- Carries a cable clamp inside a robot's turret, where no key reaches the clamp's screws. Clamp and carrier are joined outside and slid in together.
- Datum: turret axis, x outward through the cable outlet; z = 0 on the machined pad, which begins at x = 112.
- Pad threads: two M5 at x = 117, y = ±20.
- Inward of the pad the cast floor lies 1 mm lower.
- Clamp: 63 mm across, 28 mm along x, 32 mm high, centred at x = 84. Its two M6 screws are 35 mm apart and reach 6 mm out of its foot.
- Outlet: 74 mm wide, 40 mm high above the pad.
- An earth screw's 7 mm head stands at x = 117, y = −33. A sheet hood's foot begins at x = 126.
- Cable tug: allow 200 N. Dry, dusty.
- 400 a year.

It is a flat plate that reaches in from the pad and holds the clamp at its inner end. At 6 mm thick it gives the M6 screws one diameter of thread and lets them end flush underneath. Plate and clamp together stand 38 mm high in the 40 mm outlet.

The inner part is 64 mm wide, just over the clamp's 63, and passes the 74 mm opening. From x = 100 to 106 the plate narrows to 56 mm, which leaves 1.5 mm to the earth screw's head. It ends at x = 125, 1 mm short of the hood.

A 200 N tug at the clamp bends the plate at its two screws, 33 mm away: 200 × 33/(45 × 6²/6) = 24 MPa, little for S235.

The outline and the two 5.5 mm holes are laser cut. The M6 holes are drilled and tapped in a jig, and the plate is zinc plated.

The part in CadQuery (millimetres):

```python
"""Clamp plate."""

import cadquery as cq

CLEARANCE = {3: 3.4, 4: 4.5, 5: 5.5, 6: 6.6, 8: 9, 10: 11, 12: 13.5, 14: 15.5}

CLAMP_PLATE_SCREWS = [(117, s * 20) for s in (-1, 1)]
ARM_PADS = [((18, 94), -11, 92, 35), ((31, 210), 0, 98, 40), ((31, 410), 0, 98, 40), ((18, 497), 11, 88, 35)]  # place, lean, face, hole spacing
TURRET_CLAMP_X, CLAMP_PLATE, CLAMP_PLATE_SIDE = 84, 6, [(68, 32), (100, 32), (106, 28), (125, 28)]
TURRET_CLAMP_TAPS = [(TURRET_CLAMP_X, s * ARM_PADS[0][3] / 2) for s in (-1, 1)]

clamp_plate_outline = CLAMP_PLATE_SIDE + [(x, -y) for x, y in CLAMP_PLATE_SIDE[::-1]]

plate = (
    cq.Workplane("XY")
    .polyline(clamp_plate_outline).close()
    .extrude(CLAMP_PLATE)
    .edges("|Z").edges("not >X").fillet(4)
    .edges("|Z").edges(">X").fillet(3)
    .faces(">Z").workplane(origin=(0, 0, 0))
    .pushPoints(CLAMP_PLATE_SCREWS).hole(CLEARANCE[5])
    .faces(">Z").workplane(origin=(0, 0, 0))
    .pushPoints(TURRET_CLAMP_TAPS).hole(6)  # threads stand at their major diameter
)

result = plate
```
